Live screw heads sit in round wells on the underside of a 600 V fuse block, facing an earthed steel panel. Each well needs a cap that insulates the head and stays put for the life of the block, even if its grip slackens.

Taking the well's mouth as datum: the panel is 7 mm outside it. The bore is 19.3 mm at the mouth, narrows by 0.5° a side for 12 mm, then steps down to 18.6 mm. The screw head is 10 mm across and comes to 7.9 mm from the mouth; a 14 mm washer sits 13.9 mm in. The cap must not stand out of the mouth. It is pushed in by hand or press, once, with no tool to lock it. Flammability V-0. Quantity: 120,000 a year.

A thin moulded cup does this: V-0 polyamide, tough enough to be squeezed into a bore, in a simple two-plate mould.

The cup is 12 mm long, so it stops on the step with its closed end flush with the mouth. The length is also the safeguard. If the cap works loose it can move only 7 mm before it meets the panel, and 5 mm is still in the well.

The open end goes in first. It is 19 mm across, so it enters freely; from there the body tapers toward the closed end as mould draft. A small bead, 19.3 mm across, sits 10.5 mm from the closed end. The bore there is 19.1 mm, which gives just under 0.2 mm of squeeze. The mould parts on the bead's crest, so the bead needs no undercut.

Walls and floor are 1.1 mm thick. That leaves 6.8 mm between the floor and the screw head. Between the bead and the open end the outside slopes in, which leads the bead into the well.

CAD program (CadQuery, mm):

```python
"""Well cap."""

from math import radians, tan
import cadquery as cq

draft = 0.5
well_z = 7
cap_d, cap_wall, cap_round = 19, 1.1, 0.9
cap_h = well_z + 5  # longer than its way to the panel, so the panel keeps even a slack cap in its well
bead_d, bead_z, bead_back = 19.3, cap_h - 1.5, 0.3  # drawn as moulded; the well squeezes it by 0.2


def lean(rise, angle=draft):
    return rise * tan(radians(angle))


r, bore = cap_d / 2, cap_d / 2 - cap_wall
half = (
    cq.Sketch()
    .polygon([
        (0, 0), (r - lean(bead_z), 0), (r, bead_z - bead_back), (bead_d / 2, bead_z), (r, cap_h),
        (bore, cap_h), (bore - lean(cap_h), cap_wall), (0, cap_wall), (0, 0),
    ])
    .vertices(cq.selectors.NearestToPointSelector((r, 0, 0)))
    .fillet(cap_round)
    .reset()
    .vertices(cq.selectors.NearestToPointSelector((bore, cap_wall, 0)))
    .fillet(cap_wall / 2)
    .reset()
)
cap = cq.Workplane("XZ").placeSketch(half).revolve(360, (0, 0, 0), (0, 1, 0))

result = cap
```
